A satellite receiver on a quadcopter stands on a mast that folds 78° forward for packing, and this part joins the mast to the 1.5 mm top plate, which offers four M2.5 holes on a 22 mm circle, at 45° to the craft's axis. The mast's root is 6 mm round, hinges on a 2 × 10 mm spring pin 12 mm above the plate, and reaches 3 mm below the pin with its end chamfered 1.5 mm. A conical nut, 21 mm across with a skirt bored 12.2 mm and 10.5 mm deep, screws down the mast to lock it upright and must find a firm seat; screw heads on the bolt circle stand 1.4 mm high. The mast weighs about 45 g, centred 100 mm up, and 1,000 feet are needed a year for outdoor use.

Everything here except the hinge slot is round, so the foot is turned from 6061-T6; then the slot is milled, the holes are drilled and the piece is anodised.

- **Flange:** 28 mm across and 3 mm thick, to carry the four screws.
- **Seat:** a 15 mm shoulder stands 2 mm above the flange. The nut's rim overhangs the screw heads, and this step keeps it 0.6 mm above them.
- **Fork:** 12 mm across, which leaves 0.2 mm in the skirt. It ends 15 mm up, so the 10.5 mm deep skirt covers it and still lands on the seat.
- **Slot:** 6.1 mm wide for the 6 mm root, and open fore and aft so the mast can lie down. Its floor is 3.7 mm below the pin; the root's chamfered end sweeps 3.35 mm.

The pin is shorter than the fork is wide, so its ends stay inside the skirt.

The model, in CadQuery:

```python
"""Mast foot. A flange, the cone's seat and a fork, in which the pin through the mast's root fixes the mast's heading."""

import math
import cadquery as cq

M25_CLEAR = 2.7
PIN_D = 2
MAST_BOLT_R = 11
FOOT_D, FOOT_T = 28, 3
FORK_D, FORK_H, FORK_SHOULDER = 12, 15, 15  # the fork under the cone, and the diameter of the cone's seat
HINGE_H, FORK_W, FORK_FLOOR = 12, 6.1, 8.3
CONE_GAP = 2


def polar(radius, angle):
    return radius * math.cos(math.radians(angle)), radius * math.sin(math.radians(angle))


MAST_HOLES = [polar(MAST_BOLT_R, a) for a in (45, 135, 225, 315)]
EDGE = 0.3  # chamfer on the flange's upper rim
FORK_LEAD = 0.6

flange = cq.Workplane("XY").circle(FOOT_D / 2).extrude(FOOT_T).faces(">Z").edges().chamfer(EDGE)
seat = cq.Workplane("XY").circle(FORK_SHOULDER / 2).extrude(FOOT_T + CONE_GAP)
fork = cq.Workplane("XY").circle(FORK_D / 2).extrude(FORK_H).faces(">Z").edges().chamfer(FORK_LEAD)

bolt_holes = cq.Workplane("XY").pushPoints(MAST_HOLES).circle(M25_CLEAR / 2).extrude(FOOT_T)
slot = cq.Workplane("XY", origin=(0, 0, FORK_FLOOR)).box(FORK_W, FOOT_D, FORK_H, centered=(True, True, False))
pin_hole = cq.Workplane("YZ", origin=(0, 0, HINGE_H)).circle(PIN_D / 2).extrude(FOOT_D / 2, both=True)

result = flange.union(seat).union(fork).cut(bolt_holes).cut(slot).cut(pin_hole)
```
